- Lower half of two output bearing seats, on one side of a split gearbox housing. Two per reducer, 50 a year.
- Datum: the split, level with both shaft axes, which are 304.8 mm apart.
- Each seat holds a tapered bearing with a 125 mm cup, 33.25 mm wide overall. Outside it a retainer's spigot enters 13 mm. Inside it, after a 4.7 mm gap, a grease baffle enters 12 mm.
- Each retainer has six M10 screws on a 158 mm circle, one of them straight above the axis. They enter 17 mm.
- Three M20 bolts hold the upper bar, 240 mm apart and 26 mm behind the outer face. They reach 31 mm below the split.
- Underneath stand a 12 mm side wall and two ribs. End walls meet the inner face, and end flanges the ends, ±308 mm out.
- The gears lift the upper bar with up to 6 kN.

Each bar must give two bearings a stiff half seat and hold the upper housing down. It is sawn from S235 flat bar, so the thick metal is only where the bearings need it, and it welds to the wall below.

The 63 mm thickness is the stack in the bore: 13 mm of spigot, the 33.25 mm bearing, a 4.7 mm gap and 12 mm of baffle. The 95 mm height leaves 32.5 mm under the bore and 11 mm below the lowest retainer screw.

With one screw straight up, the nearest ones lie 39.5 mm from the split, so none falls on the joint. The M20 threads are 36 mm deep, 5 mm more than the bolts reach. Each bolt carries only 6 / 3 = 2 kN of lift.

The split is faced after welding. The seats are then bored with the upper bar bolted on, which makes the two halves one round bore.

The part in build123d (millimetres):

```python
"""Lower bar, drawn on its back: the split is at Y = 0 with Y upward, the outer face at Z = 0 with Z outward."""

from build123d import *

INCH = 25.4
OUTPUT_Y = 6 * INCH
PITCH = {4: 0.7, 6: 1, 8: 1.25, 10: 1.5, 12: 1.75, 20: 2.5, 40: 1.5}
PIPE_1_8, PIPE_1_4, PIPE_3_4, PIPE_1 = 9.73, 13.16, 26.44, 33.25
PIPE_2 = 60.3
PITCH |= {PIPE_1_8: 0.907, PIPE_1_4: 1.337, PIPE_3_4: 1.814, PIPE_1: 2.309, PIPE_2: 2.209}
INSIDE_X = 92
BAR_X, BAR_L, BAR_H = 155, 616, 95
BAR_T = BAR_X - INSIDE_X
JOINT_PITCH = 240
JOINT_INSET = 26
JOINT_M = 20
JOINT_CLEAR = 22
JOINT_DEPTH = 36
OUT_BEARING = (70, 125, 33.25, 31, 27)
SCREWS = 6
SCREW_M = 10
SCREW_DEPTH = 21
OUT_CIRCLE = 158


def tapped(d, depth):
    Hole(d / 2, depth)
    Hole((d - PITCH[d]) / 2, depth + 3 * PITCH[d])


def screw_circle(d):
    return PolarLocations(d / 2, SCREWS, start_angle=90)


side = -1

with BuildPart() as bar:
    with Locations((0, side * BAR_H / 2, -BAR_T / 2)):
        Box(BAR_L, BAR_H, BAR_T)
    with GridLocations(2 * OUTPUT_Y, 0, 2, 1):
        Hole(OUT_BEARING[1] / 2)  # H7 seat of the 32214 cup
        with screw_circle(OUT_CIRCLE):
            tapped(SCREW_M, SCREW_DEPTH)
    with Locations(Pos(0, 0, -JOINT_INSET) * Rot(90 * side, 0, 0)):
        with GridLocations(JOINT_PITCH, 0, 3, 1):
            if side > 0:
                Hole(JOINT_CLEAR / 2)
            else:
                tapped(JOINT_M, JOINT_DEPTH)

result = bar.part
```
